A floor-standing parts washer carries its tank of degreasing fluid on four corner legs. They ship loose, and the buyer bolts them on with hand tools. Design one leg that fits every corner.

- Datum: the floor, and the vertical line where the outer faces of the tank's corner bracket would meet.
- Tank: its underside is 605 mm up. The bracket below it has two flanges at right angles, 45 mm deep. Each has two 7 mm holes for M6 screws, 18.8 and 57.8 mm from the line and 582 mm up.
- Lower shelf: its skirt stands 253 to 276 mm up, flush with the bracket's faces. Each side has one M6 hole, 41.8 mm from the line and 264 mm up.
- Load: the full washer weighs 1,190 N. On an uneven floor two diagonal legs may carry it all.
- Splashes of degreaser run down the leg.
- Quantity: 32,000 a year.

Two legs sharing 1,190 N carry about 590 N each. An angle of 75 x 75 mm in 1.21 mm DC01 has about 162 mm² left through the shelf's screw holes, so it sees only 3.6 MPa. The weak point is the wide, thin flats. I press two ribs into each, 520 mm long, 10 mm wide and 1.5 mm high. They stand outward, so nothing holds the bracket or the shelf's skirt off the inner faces.

At 32,000 a year the leg is blanked, then formed in one stroke of a V die. The ribs' flanks rise at only 25° from the sheet, so they come out of that die. The same stroke turns in two 18 mm feet, which put sheet on the floor instead of a cut edge. A 6 mm gap keeps the feet apart at the corner.

The leg is 604.5 mm tall. It ends 0.5 mm below the tank, so while the screws are tight they carry the load, and no edge presses into the tank's floor. Both flanges are alike, so one part fits all four corners. Paint protects it.

The part in build123d (millimetres):

```python
"""Leg. An angle that opens toward y.

The origin is on the floor, where the leg's own outer faces would meet. The holes are measured along each flange from
there, so they read one sheet thickness, 1.21 mm, more than from the line where the bracket's faces would meet.
"""

from build123d import *

MID = 1.21
LEG_W, LEG_H, FOOT_W = 75, 604.5, 18
CORNER_GAP = 6  # bend relief where two flanges meet
BOLT_HOLE, TOP_BOLTS, TOP_BOLT_Z, SHELF_BOLT, SHELF_BOLT_Z = 7, (20, 59), 582, 43, 264  # for M6 screws
RIB_L, RIB_W, RIB_H, RIB_Z = 520, 10, 1.5, 305  # a rib under each top screw
LEG = [(0, LEG_W), (0, 0), (LEG_W, 0)], MID, (MID,)


def faces_of(points, t, radii):
    """Both faces of a sheet section, as corners (u, v, radius)."""
    ways = [(Vector(b) - Vector(a)).normalized() for a, b in zip(points, points[1:])]
    near, far = [], []
    for p, a, b, r in zip(points, ways[:1] + ways, ways + ways[-1:], (0, *radii, 0)):
        across = Vector(0, 0, 1).cross(a + b) * t / (1 + a.dot(b))
        turn = a.cross(b).Z
        near.append((*p, r + t * (turn > 0)))
        far.append((p[0] + across.X, p[1] + across.Y, r + t * (turn < 0)))
    return near, far


def outline(corners):
    with BuildSketch() as sketch:
        with BuildLine():
            FilletPolyline([c[:2] for c in corners], radius=[c[2] for c in corners], close=True)
        make_face()
    return sketch.sketch


def profile(section):
    near, far = faces_of(*section)
    return outline(near + far[::-1])


def leg_ribs(y):
    """Pressed outward from the face at y; their flanks are flat enough to leave the V die."""
    with BuildPart() as ribs:
        with BuildSketch(Plane.XZ.offset(-y)):
            with Locations(*[(x, RIB_Z) for x in TOP_BOLTS]):
                SlotOverall(RIB_L, RIB_W, rotation=90)
        extrude(amount=RIB_H, taper=65)
    return ribs.part


bend = 2 * MID
foot = [(0, 2 * bend), (0, 0), (FOOT_W, 0)], MID, (MID,)
diagonal = Plane((0, 0, 0), z_dir=(1, -1, 0))
with BuildPart() as side:
    with BuildSketch(Plane.YZ):
        add(profile(foot))
    extrude(amount=LEG_W)
    split(bisect_by=diagonal.offset(CORNER_GAP / 2))
    with BuildSketch(Plane.XY.offset(2 * bend)):
        add(profile(LEG))
    extrude(amount=LEG_H - 2 * bend)
    split(bisect_by=diagonal)
    with BuildSketch(Plane.XZ):
        with Locations(*[(x, TOP_BOLT_Z) for x in TOP_BOLTS], (SHELF_BOLT, SHELF_BOLT_Z)):
            Circle(BOLT_HOLE / 2)
    extrude(amount=-MID, mode=Mode.SUBTRACT)
    add(leg_ribs(0))
    add(leg_ribs(MID), mode=Mode.SUBTRACT)
with BuildPart() as leg:
    add(side.part, rotation=(0, 0, 45))
    mirror(about=Plane.YZ)

result = leg.part
```
